The tapered shade of a table lamp needs something to keep its upper edge round and to hang it from. At that edge the shade's plastic liner is 144 mm across inside, and it widens downward at 22 degrees from upright. Cloth tape is rolled over the edge and will cover whatever lies within 4 mm of the liner.

The shade hangs on four spokes of 2 mm stainless wire (304), evenly spaced, which come from a clip on the bulb. They lie against this piece from below, reach 71.8 mm from the axis and must be joined to it for good. The shade weighs 0.2 kg at most. Warm air from a 60 W bulb rises past, and the opening must stay free. 20,000 a year.

A wire ring does this with the least metal and leaves the opening free. It is 3 mm wire, bent round and butt welded, which stays hidden under the tape.

The ring's centreline is 141.6 mm across. That lays the wire against the inside of the sloping liner, its centre half a millimetre down from the edge, where the tape can roll over both.

The load is small, 2 N over four spokes. The joint decides the material: the spokes are resistance welded where they cross under the ring, so the ring is of the same 304 stainless. Plated steel would lose its zinc at each weld and could rust into the cloth. The round section lets each spoke touch at one point, which is what a resistance weld needs.

CAD program (FreeCAD, mm):

```python
"""Top ring."""

import math
import FreeCAD as App
import Part
from FreeCAD import Vector

SHADE_H = 167
SHADE_R = 140
SHADE_TOP_R = 72
RING_WIRE = 3
RING_IN = 0.5
SLOPE = math.atan((SHADE_R - SHADE_TOP_R) / SHADE_H)
SLANT = SHADE_H / math.cos(SLOPE)


def on_shade(up, out):
    """Radius and height of the place that lies up the slant from the lower edge, and out from the liner's inside."""
    return SHADE_R - up * math.sin(SLOPE) + out * math.cos(SLOPE), up * math.cos(SLOPE) + out * math.sin(SLOPE)


TOP_RING_R, _ = on_shade(SLANT - RING_IN, -RING_WIRE / 2)

ring = Part.makeTorus(TOP_RING_R, RING_WIRE / 2, Vector(0, 0, 0), Vector(0, 0, 1))

result = ring
Part.show(result)
```
